An extruded cover, 727.5 mm long, is laid between two end plates and is always slightly short of its room; the gap left at one end varies from 0.2 to 0.8 mm from unit to unit. This piece fills that gap, so that three M3 screws at 82 mm pitch can pull the cover's end tight without drawing the end plates together. The screw line lies 3.5 mm below the cover's flat top, which is 174 mm wide, and the end plate's ledge is 7 mm below that top. It sees only clamping force, indoors, and 300 units a year each need one.

One strip across all three screws can't drop into the axis as loose washers could, and it gives the cover's end a single plane to seat on. It is 174 × 7 mm, so it stands on the ledge and ends level with the cover's top.

Three 3.4 mm holes clear the screws and leave 1.8 mm of strip above and below each. Corners are rounded to 1 mm for the fitter's fingers.

The nominal thickness is 0.5 mm; the fitter picks from stock between 0.2 and 0.8 mm. Stainless 304 shim stock comes in such steps and needs no coating, which would change the thickness. Laser cutting makes every thickness from one outline without a die.

The part in CadQuery (millimetres):

```python
"""Cover shim. The origin is at the middle screw; it stands on the far end plate's ledge."""

import cadquery as cq

BODY_W = 194
SIDE = BODY_W / 2
CLEAR = {2: 2.4, 3: 3.4, 4: 4.5, 5: 5.5, 6: 6.6, 8: 9}  # clearance holes by thread
COVER_TOP = 80
SLOPE_W = 10
COVER_GAP = 0.5  # room to lay the cover in; a shim of 0.2 to 0.8 fills it, so that the screws don't bow the base
PORT_X = 82
LEDGE_H = 73
CORNER_R = 1

shim = (
    cq.Workplane("XY")
    .box(2 * (SIDE - SLOPE_W), COVER_TOP - LEDGE_H, COVER_GAP, centered=(True, True, False))
    .edges("|Z")
    .fillet(CORNER_R)
    .faces(">Z")
    .workplane(origin=(0, 0, COVER_GAP))
    .rarray(PORT_X, 1, 3, 1)
    .hole(CLEAR[3])
)

result = shim
```
